Please design the part that holds the thrust bearing of a towed-log register and hands its pull to the cap.

Datum: the forward face of a lip inside the cap; distances run aft. The cap is bored 43 mm ahead of the lip and 41.6 mm through it, over 6 mm. Your part drops in from the front, hangs on the lip and never has to come out.

A bush with a 13 mm shank goes in from the front. Its 16 mm shoulder seats 29 mm aft, and its 27 mm head carries the bearing. The balls run 16 mm aft and need oil from above. A turning sleeve, 17.5 mm across, has its front end 35.3 mm aft; leave it 0.3 mm.

The pull is 200 N, and 400 N in a snatch. Spray gets in, and the register may lie level or hang with this end down. We build 600 a year.

The load comes in at the floor and leaves at the rim, so this is a plain cup turned from free-cutting brass bar, 37.5 mm long.

The rim is 42.9 mm across and 2.5 mm thick. Its flat contact with the lip is about 59 mm², so a snatch presses it with 400 / 59 = 7 MPa. The body is 41.5 mm, which leaves 0.05 mm all round in the lip for soft solder. The solder keeps the cup in place; the rim carries the pull.

The wall is 2 mm. The floor is 6 mm thick to give the bush a long seat, and its outer corner has a 6 mm round.

A 4 mm oil hole, countersunk to 7 mm, lies right over the balls. Opposite, a 3 mm drain starts 0.2 mm above the floor, so water leaves in both positions.

The part in FreeCAD (millimetres):

```python
"""Housing. Along Z, with its closed end at 0."""

import FreeCAD as App
import Part
from FreeCAD import Vector

EDGE = 0.2
SPIGOT_D = 43
DRAIN_D = 3
CAP_L = 26.5
LIP_L, RIM_L, SOLDER_GAP = 6, 2.5, 0.1  # the housing's rim hangs on a lip in the cap
HOUSING_D, HOUSING_END, HOUSING_R, HOUSING_OIL_Y, HOUSING_OIL_D, HOUSING_OIL_MOUTH = 41.5, -55.5, 6, -36.5, 4, 7
CHAMBER_D, HOUSING_FLOOR = 37.5, 6  # drained at the floor
BUSH_D = 13

LIP_Y = LIP_L - CAP_L
HOUSING_L, RIM_D = LIP_Y + RIM_L - HOUSING_END, SPIGOT_D - SOLDER_GAP
HOUSING_DRAIN_Z = HOUSING_FLOOR + DRAIN_D / 2 + EDGE

X, Y, Z = Vector(1, 0, 0), Vector(0, 1, 0), Vector(0, 0, 1)

body = Part.makeCylinder(HOUSING_D / 2, HOUSING_L - RIM_L)
body = body.makeFillet(HOUSING_R, [e for e in body.Edges if e.BoundBox.ZMax < EDGE])
rim = Part.makeCylinder(RIM_D / 2, RIM_L, Z * (HOUSING_L - RIM_L))
rim = rim.makeChamfer(EDGE, [e for e in rim.Edges if e.isClosed()])

chamber = Part.makeCylinder(CHAMBER_D / 2, HOUSING_L - HOUSING_FLOOR + 1, Z * HOUSING_FLOOR)

bush_r = BUSH_D / 2 + 2 * EDGE
bush = Part.makeCylinder(BUSH_D / 2, HOUSING_FLOOR + 2, Z * -1)
bush_mouth = Part.makeCone(bush_r, 0, bush_r, Z * HOUSING_FLOOR, -Z)

oil_at = Vector(0, -HOUSING_D / 2, HOUSING_OIL_Y - HOUSING_END)
oil = Part.makeCylinder(HOUSING_OIL_D / 2, HOUSING_D / 4, oil_at, Y)
oil_mouth = Part.makeCone(HOUSING_OIL_MOUTH / 2, 0, HOUSING_OIL_MOUTH / 2, oil_at, Y)

drain = Part.makeCylinder(DRAIN_D / 2, HOUSING_D / 4, Vector(0, HOUSING_D / 2, HOUSING_DRAIN_Z), -Y)

result = body.fuse(rim)
for tool in (chamber, bush, bush_mouth, oil, oil_mouth, drain):
    result = result.cut(tool)
result = result.removeSplitter()
Part.show(result)
```
